One of two side plates, 61 mm apart inside, that carry a satellite's motor-driven tape reel. One a year. x runs along the tape from the reel, y from the tape's axis toward the reel.

- Reel bearing, 16 × 5 mm, at (0, 33.7), 430 N along the shaft at launch; its shaft passes outside.
- Gearmotor, 22 mm, between the plates at (−45, 33.7): 10 mm pilot, three M2.5 screws on a 17 mm circle. Its gears run outside.
- Pressure roller's 5 mm pin at (0, 0), 7 mm into the plate. It slides 2.5 mm toward −y against an adjustable 3 mm spring.
- Guide pins, 5 mm, at (408, ±13), fixed in the other plate, which is assembled first.
- Spacers, M4, at (−28, 61), (56, 44) and (158, 34).
- Decks meet it at x = 430, M4 at y = ±12, and at x = 182, M4 at y = 36. Past 182 it goes through an opening 50 mm wide.

Everything on the reel depends on where the holes lie, above all the 45 mm between motor and bearing, which sets the gears' mesh. So it is one plate of 8 mm 6061-T6, and both seats are milled in one set-up from the inner side.

The bearing's seat is 5.15 mm deep, a little more than the bearing, and a 14 mm hole behind it lets the shaft out and leaves a shoulder. The motor's seat is 4 mm deep, so its screws clamp 4 mm of plate.

The sliding pin has a blind slot, 7.2 mm deep; the remaining 0.8 mm keeps the pin in. Its spring lies in a hole drilled from the plate's edge, with an M4 thread for a set screw that adjusts it.

The guide pins' holes are 0.02 mm over size, because this plate goes on last and must slip over them. Beyond x = 182 the plate narrows to 38 mm for the opening. The step there is the shoulder that is screwed to the first deck. A 44 mm window saves about 33 g.

CAD program (CadQuery, mm):

```python
"""Motor cheek."""

from math import cos, radians, sin
import cadquery as cq

PITCH = {2.5: 0.45, 3: 0.5, 4: 0.7, 5: 0.8, 6: 1.0, 8: 1.25}
CLEAR = {2.5: 2.9, 3: 3.4, 4: 4.5, 5: 5.5, 8: 9}
OUTER_RING = 16
BEARING_W = 5
SEAT_FIT = 0.01
END_PLAY = 0.15
PRESS = 0.02  # an m6 pin that must stay is pressed into a hole reamed so much under; one that must come out has as much over
BODY_L = 550
DECK_T = 10
MID_Z = -292  # the middle deck's Earthward face
FAR_Z = DECK_T - BODY_L
POCKET_R = 5.5


class Main:
    tube, ploy = 17, 400
    drum = 50
    gap, cheek = 61, 8  # between the cheeks, and their thickness
    pin = 75


COIL_T = 0.2
GUIDE_BEYOND = 8  # from the end of a tape's ploy to the middle of its first guide
ROLLER_PIN = 5
PINCH_TRAVEL, PINCH_EDGE, PINCH_SCREW = 2.5, 28, (4, 6)  # its pin's slots, the cheek's edge below them, the springs' set screws
MAIN_Z, STEM, SHOULDER, MAIN_FOOT_Z, SHOULDER_Z = -110, 19, 48, 12, 36  # the reel's level; the cheeks' stem passes the middle deck
MAIN_FOOT, MAIN_SHOULDER = MAIN_Z - FAR_Z, MAIN_Z - MID_Z
MAIN_CHEEK = [(MAIN_FOOT, -STEM), (MAIN_FOOT, STEM), (MAIN_SHOULDER, STEM), (MAIN_SHOULDER, SHOULDER), (80, SHOULDER), (30, 70), (-36, 70),
              (-64, 50), (-64, 16), (-14, -PINCH_EDGE), (14, -PINCH_EDGE), (40, -STEM)]
MAIN_WINDOW = (104, 14, 44)
SPACERS = [(-28, 61), (56, 44), (158, 34)]
WAIST_X = Main.ploy + GUIDE_BEYOND
WAIST_D = 9
MODULE = 1
PINION_TEETH = 18
WHEEL_TEETH = 72
MOTOR_D = 22
MOTOR_SEAT = 4
MOTOR_PILOT = 10
MOTOR_PCD = 17
MOTOR_X = -MODULE * (PINION_TEETH + WHEEL_TEETH) / 2


def polar(r, angle):
    return r * cos(radians(angle)), r * sin(radians(angle))


def ring(d, count, start=0):
    return [polar(d / 2, start + k * 360 / count) for k in range(count)]


def tap(body, plane, origin, points, size, depth):
    """A blind thread, drilled three pitches deeper."""
    return (
        body.copyWorkplane(cq.Workplane(plane, origin=origin))
        .pushPoints(points)
        .cboreHole(round(size - PITCH[size], 1), size, depth, depth + 3 * PITCH[size])
    )


def reel_z(boom):
    """From the boom's axis to the reel's: the tape is wound backward, so it curls away from the drum."""
    return (boom.tube + boom.drum) / 2 + COIL_T


def slot_depth(boom):
    return (boom.pin - boom.gap) / 2 + 0.2


def waist_z():
    return (Main.tube + WAIST_D) / 2


WAIST_PINS = [(WAIST_X, waist_z()), (WAIST_X, -waist_z())]
MOTOR_SCREWS = ring(MOTOR_PCD, 3, 60)


def cheek(boom, outline):
    """The plate with its inner face on top, the bearing's seat, and the pinch roller's slot and spring hole; y runs from the tape's axis toward the reel."""
    size, length = PINCH_SCREW
    return (
        cq.Workplane("XY")
        .polyline(outline).close()
        .extrude(boom.cheek)
        .edges("|Z").fillet(POCKET_R)
        .copyWorkplane(cq.Workplane("XY", origin=(0, 0, boom.cheek)))
        .pushPoints([(0, reel_z(boom))])
        .cboreHole(OUTER_RING - 2, OUTER_RING + SEAT_FIT, BEARING_W + END_PLAY)
        .pushPoints([(0, -PINCH_TRAVEL / 2)])
        .slot2D(PINCH_TRAVEL + ROLLER_PIN + 0.1, ROLLER_PIN + 0.1, 90)
        .cutBlind(-slot_depth(boom))
        .copyWorkplane(cq.Workplane("XZ", origin=(0, -PINCH_EDGE, boom.cheek / 2)))
        .pushPoints([(0, 0)])
        .cboreHole(round(size - PITCH[size], 1), size, length + 3, PINCH_EDGE - PINCH_TRAVEL)
    )


def main_cheek():
    top = Main.cheek
    part = (
        cheek(Main, MAIN_CHEEK)
        .copyWorkplane(cq.Workplane("XY", origin=(0, 0, top)))
        .pushPoints(SPACERS).hole(CLEAR[4])
        .pushPoints([MAIN_WINDOW[:2]]).hole(MAIN_WINDOW[2])
    )
    part = tap(part, "YZ", (MAIN_FOOT, 0, top / 2), [(MAIN_FOOT_Z, 0), (-MAIN_FOOT_Z, 0)], 4, 9.5)
    return tap(part, "YZ", (MAIN_SHOULDER, 0, top / 2), [(SHOULDER_Z, 0)], 4, 9.5)


def make_motor_cheek():
    x, y = MOTOR_X, reel_z(Main)
    return (
        main_cheek()
        .copyWorkplane(cq.Workplane("XY", origin=(0, 0, Main.cheek)))
        .pushPoints(WAIST_PINS).hole(ROLLER_PIN + PRESS)
        .pushPoints([(x, y)]).cboreHole(MOTOR_PILOT, MOTOR_D + 0.4, MOTOR_SEAT)
        .pushPoints([(x + u, y + v) for u, v in MOTOR_SCREWS]).hole(CLEAR[2.5])
    )


result = make_motor_cheek()
```
